- Job: closes the gear end of a waterproof model-car actuator, holds the shafts' upper ends and bolts to the chassis.
- Datum: centre of the joint with a 40.4 x 20 mm metal case, z up. 2 mm self-tapping screws rise at (±17.7, ±7.5) to z 7.4. A 0.6 mm cord seals the joint. A 1.4 mm gear plate on the case must be clamped; its corner notches, 1.87 in radius, sit tight on the screw bosses and line up the shafts.
- Output shaft, x -10.2: bearing 10 x 2.5 at z 11.1 to 13.6, then a 6 x 1.2 sealing ring on the 5.99 shaft. The horn turns from z 16.0 up. Its wheel is 16.8 across, z 4.6 to 8.4.
- Gear pins at x 0.8 and 9.8, in bushes 3.5 x 1.4 seated at z 11.2 and 11.35.
- A 2 mm pin at radius 6.1, top at z 11.0, must stop 90 degrees either side of -x, with 144 N.
- Chassis seat at z 2.6; 3 mm screws at (±24, ±5).
- 50,000 a year.

Seats at many heights, ears and screw bosses in one piece call for moulding; PA6-GF30 gives the stiffness. The tool parts at the ears' underside, z 2.6, and the walls have 0.6 degrees of draft.

With walls of about 1.2 mm the output wheel clears the inside by at least 0.2. The roof's edge lies at z 12.5. The part over the gears rises to between 14.4 and 14.9, and the boss ends at 15.6, 0.4 under the horn.

The bearing is pressed into a 9.96 seat. Above it an 8 mm gland squeezes the ring by 16 percent, and the bearing closes it. A web ties the two pin bosses to the bearing boss.

Two lugs 4.2 mm thick take the stop pin. It meets their flat faces on a line 2.25 mm long, so 144 N dents them: at 100 MPa, about what damp PA6-GF30 bears, the strip is 0.64 wide and 0.05 deep, which lets the shaft turn half a degree further. The lugs are cored behind the struck face. Four ribs press 0.04 into the gear plate to clamp it. The ears are 2.5 thick, with a gusset each.

CAD program (FreeCAD, mm):

```python
"""Gear cover. Origin in the middle of the seam."""

import math

import FreeCAD as App
import Part
from FreeCAD import Vector

CASE_L = 40.4
CASE_W = 20
CASE_BEVEL = 0.5
DRAFT, LEAN = 0.6, 0.11  # degrees, and what that makes over the cover's height
ROOT_R = 0.25  # at the roots of the tabs
SCREW_X, SCREW_Y = 17.7, 7.5
SCREW_CLEAR, SCREW_PILOT, H_PILOT = 2.2, 1.7, 10.5
SEAL_LAND = 0.4
SEAL_W = 0.8
SEAL_DEPTH = 0.43
NEST = SEAL_LAND + SEAL_W  # from the case's faces to the groove's inner wall and the cover's inside
MOTOR_PINION, WHEEL_1 = (0.3, 9, 0.4, 0.01), (0.3, 51, -0.4, 0.07)
LAST_CENTRES = 11  # from the output shaft to the first gear pin
X_OUT = -10.2
X_MID = X_OUT + LAST_CENTRES
X_MOTOR = X_MID + WHEEL_1[0] * (WHEEL_1[1] + MOTOR_PINION[1]) / 2
BORE_D = 1.5
END_PLAY = 0.1
CRUSH = 0.04
MID_PIN_L = 13
BUSH_D = 3.5
BUSH_L = 1.4
FLANGE_T = 0.3
WHEEL_1_T = 1
WHEEL_3_T = 2
PINION_1_T = 2
PINION_2_T = 2.6
PINION_3_T = 3.9
HAT_H = 5.1
HAT_TOP = 1.6
DECK_T = BUSH_L
H_GEAR_1 = DECK_T + FLANGE_T + END_PLAY
H_GEAR_2 = H_GEAR_1 + WHEEL_1_T + 0.45
H_PINION_2 = H_GEAR_2 + HAT_H - HAT_TOP
H_PINION_3 = H_GEAR_1 + WHEEL_1_T + PINION_1_T + END_PLAY
H_WHEEL_3 = H_PINION_3 + PINION_3_T
H_BUSH = H_WHEEL_3 + WHEEL_3_T + END_PLAY + FLANGE_T
H_SHORT_BUSH = H_PINION_2 + HAT_TOP + PINION_2_T + END_PLAY + FLANGE_T  # higher than its neighbour: the third wheel's teeth pass under its flange
BEARING_D = 10
BEARING_W = 2.5
H_UPPER_BEARING = 11.1
GLAND_D = 8
STOP_D = 2
H_TAB, TAB_T, TAB_W, TAB_SPAN, TAB_R = 2.6, 2.5, 18.6, 53.4, 1.4
MOUNT_X, MOUNT_Y, MOUNT_D, MOUNT_SLOT = 24, 5, 4.5, 2.7  # standard servo mounting, 48 x 10
GUSSET_W, GUSSET_H, GUSSET_END = 1.4, 1.7, 26
H_SHOULDER, H_RAISED, H_ARC, H_LABEL, H_BOSS = 12.5, 14.5, 14.4, 14.9, 15.5
COVER_BEVEL, RAISED_W, RAISED_END, RAISED_CORNER, ROUND_R = 0.8, 17.4, 13.8, 1.3, 9.6
ARC_X, ARC_R, STEP_X, BUMP_R = 10.4, 6, 1.4, 2.6
WAIST_R, EDGE_R, BLEND_R = 2, 0.15, 0.1
BOSS_D, CROWN_D, CROWN_H, SHAFT_HOLE = 13, 10.8, 0.1, 6.2
DIMPLE_AT, DIMPLE_D, DIMPLE_DEPTH = (-2.1, -5), 2.5, 0.4
WALL, H_GLAND, CORNER_BOSS_R, PIN_BOSS_R = 1.2, 14.95, 1.9, BUSH_D / 2 + 1.1
CLAMP_X, CLAMP_Y = 14.4, 7.7  # inner corner of the ribs that hold the gear plate down
LUG_X, LUG_T, LUG_Y, H_LUG = X_OUT + STOP_D / 2 + 0.02, 4.2, 5.1, 8.6
LUG_CORE_D, LUG_CORE_X, LUG_CORE_Y = 1.4, 2.6, 7.2  # set back from the face that the pin meets
CORNERS = [(sx * SCREW_X, sy * SCREW_Y) for sx in (-1, 1) for sy in (-1, 1)]
X_DIR, Y_DIR, Z_DIR = Vector(1, 0, 0), Vector(0, 1, 0), Vector(0, 0, 1)


def outline(z, *parts):
    """Closed wire of points and arcs (start, middle, end), joined by straight lines."""
    parts = [[Vector(x, y, z) for x, y in part] for part in parts]
    edges = []
    for part, following in zip(parts, parts[1:] + parts[:1]):
        if len(part) == 3:
            edges.append(Part.Arc(*part).toShape())
        if (following[0] - part[-1]).Length > 1e-6:
            edges.append(Part.makeLine(part[-1], following[0]))
    return Part.Wire(edges)


def prism(wire, height):
    return Part.Face(wire).extrude(Vector(0, 0, height))


def tapered(lower, upper):
    """Solid with flat sides between two polygons, given by their corners."""
    faces = [Part.Face(Part.makePolygon(points + points[:1])) for points in (lower, upper)]
    for i in range(len(lower)):
        a, b, c, d = lower[i - 1], lower[i], upper[i], upper[i - 1]
        faces.append(Part.Face(Part.makePolygon([a, b, c, d, a])))
    return Part.makeSolid(Part.makeShell(faces))


def draft_over(height):
    return height * math.tan(math.radians(DRAFT))


def flared_box(x, y, z, length, width, height):
    """Box that widens upwards by the draft."""
    def corners(level, grow):
        x1, x2, y1, y2 = x - grow, x + length + grow, y - grow, y + width + grow
        return [Vector(x1, y1, level), Vector(x2, y1, level), Vector(x2, y2, level), Vector(x1, y2, level)]

    return tapered(corners(z, 0), corners(z + height, draft_over(height)))


def with_mirrored(shapes, normal):
    return shapes + [shape.mirror(Vector(0, 0, 0), normal) for shape in shapes]


def case_outline(z, bevel=CASE_BEVEL, inset=0):
    x, y = CASE_L / 2 - inset, CASE_W / 2 - inset
    c = bevel - (2 - math.sqrt(2)) * inset
    return [Vector(px, py, z) for px, py in (
        (x, c - y), (x, y - c), (x - c, y), (c - x, y), (-x, y - c), (-x, c - y), (c - x, -y), (x - c, -y))]


def rounded_rectangle(z, length, width, r):
    x, y, k = length / 2, width / 2, r * (1 - math.sqrt(0.5))
    return outline(z,
                   [(x, y - r), (x - k, y - k), (x - r, y)],
                   [(r - x, y), (k - x, y - k), (-x, y - r)],
                   [(-x, r - y), (k - x, k - y), (r - x, -y)],
                   [(x - r, -y), (x - k, k - y), (x, r - y)])


def inset_outline(z, inset):
    """The case's plan set in from its faces, with corners round about the screws."""
    return rounded_rectangle(z, CASE_L - 2 * inset, CASE_W - 2 * inset, CASE_W / 2 - SCREW_Y - inset)


def room_outline(z, inset, boss_r):
    """The same, less a boss round each screw."""
    x, y, k = CASE_L / 2 - inset, CASE_W / 2 - inset, boss_r * math.sqrt(0.5)
    parts = []
    for sx, sy in ((1, 1), (-1, 1), (-1, -1), (1, -1)):
        corner = [
            [(sx * x, sy * (SCREW_Y - boss_r))],
            [(sx * SCREW_X, sy * (SCREW_Y - boss_r)),
             (sx * (SCREW_X - k), sy * (SCREW_Y - k)),
             (sx * (SCREW_X - boss_r), sy * SCREW_Y)],
            [(sx * (SCREW_X - boss_r), sy * y)],
        ]
        if sx * sy < 0:
            corner = [part[::-1] for part in reversed(corner)]
        parts += corner
    return outline(z, *parts)


def raised_outline(z, inset=0, arc=False):
    """The raised deck of the cover: a round over the output gear and a strip over the others."""
    x, y, r = RAISED_END - inset, RAISED_W / 2 - inset, ROUND_R - inset
    corner = max(RAISED_CORNER - inset, 0.4)
    k = corner * (1 - math.sqrt(0.5))
    waist = 0 if inset else WAIST_R
    dx = math.sqrt((r + waist) ** 2 - (y + waist) ** 2)
    turn = math.atan2(dx, y + waist)
    end_x, end_y = X_OUT + r * math.sin(turn), r * math.cos(turn)
    upper = [[(x, y - corner), (x - k, y - k), (x - corner, y)]]
    if waist:
        middle = (X_OUT + dx - waist * math.sin(turn / 2), y + waist - waist * math.cos(turn / 2))
        upper.append([(X_OUT + dx, y), middle, (end_x, end_y)])
    lower = [[(px, -py) for px, py in reversed(part)] for part in reversed(upper)]
    parts = upper + [[(end_x, end_y), (X_OUT - r, 0), (end_x, -end_y)]] + lower
    if arc:
        arc_r = ARC_R - inset
        arc_y = math.sqrt(arc_r ** 2 - (x - ARC_X) ** 2)
        parts.append([(x, -arc_y), (ARC_X + arc_r, 0), (x, arc_y)])
    return outline(z, *parts)


def seal_groove():
    return prism(inset_outline(0, SEAL_LAND), SEAL_DEPTH).cut(prism(inset_outline(0, NEST), SEAL_DEPTH))


seat, bearing_top = (BEARING_D - CRUSH) / 2, H_UPPER_BEARING + BEARING_W
ceiling, pins = H_RAISED - WALL, [(X_MID, 0), (X_MOTOR, 0)]

cover = tapered(case_outline(0, CASE_BEVEL, draft_over(H_TAB)), case_outline(H_TAB))
cover = cover.fuse(tapered(case_outline(H_TAB, COVER_BEVEL),
                           case_outline(H_SHOULDER, COVER_BEVEL, draft_over(H_SHOULDER - H_TAB)))).removeSplitter()
cover = cover.makeFillet(EDGE_R, [e for e in cover.Edges if abs(e.CenterOfMass.z - H_SHOULDER) < 1e-3])

# mounting tabs
tabs = prism(rounded_rectangle(H_TAB, TAB_SPAN, TAB_W, TAB_R), TAB_T)
tabs = tabs.cut(Part.makeBox(CASE_L - WALL, CASE_W, TAB_T, Vector(-(CASE_L - WALL) / 2, -CASE_W / 2, H_TAB)))
slot_l = TAB_SPAN - 2 * MOUNT_X
for sx in (-1, 1):
    for sy in (-1, 1):
        tabs = tabs.cut(Part.makeCylinder(MOUNT_D / 2, TAB_T, Vector(sx * MOUNT_X, sy * MOUNT_Y, H_TAB)))
        tabs = tabs.cut(Part.makeBox(slot_l, MOUNT_SLOT, TAB_T,
                                     Vector(sx * TAB_SPAN / 2 - slot_l / 2, sy * MOUNT_Y - MOUNT_SLOT / 2, H_TAB)))
cover = cover.fuse(tabs).removeSplitter()
top, root = H_TAB + TAB_T, CASE_L / 2 - LEAN

# a blend along each tab's root
half = CASE_W / 2 - COVER_BEVEL - LEAN
blend = Part.makeBox(LEAN + ROOT_R, 2 * half, ROOT_R, Vector(root, -half, top))
blend = blend.cut(Part.makeCylinder(ROOT_R + 0.05, 2 * half, Vector(CASE_L / 2 + ROOT_R, -half, top + ROOT_R), Y_DIR))
cover = cover.multiFuse(with_mirrored([blend], X_DIR)).removeSplitter()

# a gusset on each tab
gusset = Part.Face(Part.makePolygon([Vector(x, -GUSSET_W / 2, z) for x, z in (
    (root, top), (GUSSET_END, top), (root, top + GUSSET_H), (root, top))])).extrude(Vector(0, GUSSET_W, 0))
cover = cover.multiFuse(with_mirrored([gusset], X_DIR)).removeSplitter()

cover = cover.fuse(prism(raised_outline(H_SHOULDER), H_RAISED - H_SHOULDER)).removeSplitter()
cover = cover.fuse(Part.makeCylinder(ARC_R, H_ARC - H_SHOULDER, Vector(ARC_X, 0, H_SHOULDER))).removeSplitter()
shoulder = max([f for f in cover.Faces if abs(f.CenterOfMass.z - H_SHOULDER) < 1e-3], key=lambda f: f.Area)
inner = [w for w in shoulder.Wires if not w.isSame(shoulder.OuterWire)][0]
cover = cover.makeFillet(BLEND_R, inner.Edges)

# label deck, with a bump over the middle pin
label_t = H_LABEL - H_RAISED
label = prism(raised_outline(H_RAISED), label_t)
label = label.common(Part.makeBox(CASE_L, CASE_L, label_t, Vector(STEP_X, -CASE_L / 2, H_RAISED)))
label = label.fuse(Part.makeCylinder(BUMP_R, label_t, Vector(STEP_X, 0, H_RAISED))).removeSplitter()
cover = cover.fuse(label).removeSplitter()
cover = cover.makeFillet(EDGE_R, [e for e in cover.Edges
                                  if abs(e.CenterOfMass.z - H_LABEL) < 1e-3 and e.CenterOfMass.x > STEP_X + 1])

boss = Part.makeCylinder(BOSS_D / 2, H_BOSS - H_RAISED, Vector(X_OUT, 0, H_RAISED))
crown = Part.makeCylinder(CROWN_D / 2, H_BOSS + CROWN_H - H_RAISED, Vector(X_OUT, 0, H_RAISED))
cover = cover.fuse(boss.fuse(crown).removeSplitter()).removeSplitter()
cover = cover.makeFillet(EDGE_R, [e for e in cover.Edges
                                  if type(e.Curve) == Part.Circle and abs(2 * e.Curve.Radius - BOSS_D) < 0.01])
dish = (DIMPLE_D ** 2 / 4 + DIMPLE_DEPTH ** 2) / (2 * DIMPLE_DEPTH)
cover = cover.cut(Part.makeSphere(dish, Vector(DIMPLE_AT[0], DIMPLE_AT[1], H_RAISED - DIMPLE_DEPTH + dish)))

# Inside: gear room, and the groove in which the seal is stretched round the four screw bosses
cover = cover.cut(Part.makeLoft([room_outline(0, NEST - 0.03, CORNER_BOSS_R),
                                 room_outline(H_SHOULDER - WALL, NEST + LEAN, CORNER_BOSS_R + LEAN)], True, True))
cover = cover.cut(seal_groove())

# ribs that clamp the gear plate onto the case
rib = flared_box(CLAMP_X, CLAMP_Y, DECK_T - CRUSH,
                 SCREW_X - CORNER_BOSS_R + 0.2 - CLAMP_X, CASE_W / 2 - NEST + 0.2 - CLAMP_Y,
                 H_SHOULDER - WALL - DECK_T + 0.2)
cover = cover.multiFuse(with_mirrored(with_mirrored([rib], Y_DIR), X_DIR)).removeSplitter()
cover = cover.cut(Part.makeLoft([raised_outline(H_SHOULDER - WALL, WALL, arc=True),
                                 raised_outline(ceiling, WALL + LEAN, arc=True)], True, True))
cover = cover.fuse(Part.makeCone(seat + WALL, seat + WALL + LEAN, ceiling - H_BUSH, Vector(X_OUT, 0, H_BUSH))).removeSplitter()

# pin bosses, tied to the bearing boss
bosses = Part.makeBox(X_MOTOR - X_OUT, 0.9, ceiling - H_BUSH, Vector(X_OUT, -0.45, H_BUSH))
for x, y in pins:
    bosses = bosses.fuse(Part.makeCylinder(PIN_BOSS_R, ceiling - H_BUSH, Vector(x, y, H_BUSH)))
cover = cover.fuse(bosses.removeSplitter()).removeSplitter()

# cored lugs for the stop pin, which end inside the side wall and the raised deck's wall
for wall_y, wall_top in ((CASE_W / 2 - NEST + 0.2, H_SHOULDER - WALL / 2), (RAISED_W / 2 - 0.2, ceiling)):
    lug = flared_box(LUG_X, LUG_Y, H_LUG, LUG_T, wall_y - LUG_Y, wall_top - H_LUG)
    cover = cover.multiFuse(with_mirrored([lug], Y_DIR)).removeSplitter()
for y in (-LUG_CORE_Y, LUG_CORE_Y):
    cover = cover.cut(Part.makeCone(LUG_CORE_D / 2, LUG_CORE_D / 2 - 0.05, ceiling - H_LUG,
                                    Vector(LUG_X + LUG_CORE_X, y, H_LUG)))

# bearing seat, ring gland and shaft hole
bore = [(0, H_LUG), (seat + 0.25, H_LUG), (seat + 0.2, H_BUSH), (seat, H_BUSH + 0.3), (seat, bearing_top), (GLAND_D / 2 + 0.2, bearing_top),
        (GLAND_D / 2, bearing_top + 0.2), (GLAND_D / 2, H_GLAND), (SHAFT_HOLE / 2, H_GLAND), (SHAFT_HOLE / 2, H_BOSS + 1), (0, H_BOSS + 1), (0, H_LUG)]
bore = Part.Face(Part.makePolygon([Vector(X_OUT + r, 0, z) for r, z in bore]))
cover = cover.cut(bore.revolve(Vector(X_OUT, 0, 0), Z_DIR, 360))

cover = cover.cut(Part.makeCylinder(PIN_BOSS_R, H_SHORT_BUSH - H_BUSH, Vector(X_MOTOR, 0, H_BUSH)))
for at in (Vector(X_MID, 0, H_BUSH), Vector(X_MOTOR, 0, H_SHORT_BUSH)):
    cover = cover.cut(Part.makeCylinder(BUSH_D / 2, BUSH_L + END_PLAY, at))
    cover = cover.cut(Part.makeCone(BUSH_D / 2 + 0.2, BUSH_D / 2, 0.2, at))
cover = cover.cut(Part.makeCylinder(BORE_D / 2 + 0.05, MID_PIN_L + 2 * END_PLAY - H_BUSH, Vector(X_MID, 0, H_BUSH)))
for x, y in CORNERS:
    cover = cover.cut(Part.makeCone(SCREW_PILOT / 2 + 0.01, SCREW_PILOT / 2 - 0.08, H_PILOT, Vector(x, y, 0)))
    cover = cover.cut(Part.makeCone(SCREW_CLEAR / 2 - 0.02, SCREW_PILOT / 2 - 0.02, DECK_T + 0.5, Vector(x, y, 0)))

result = cover.removeSplitter()
Part.show(result)
```
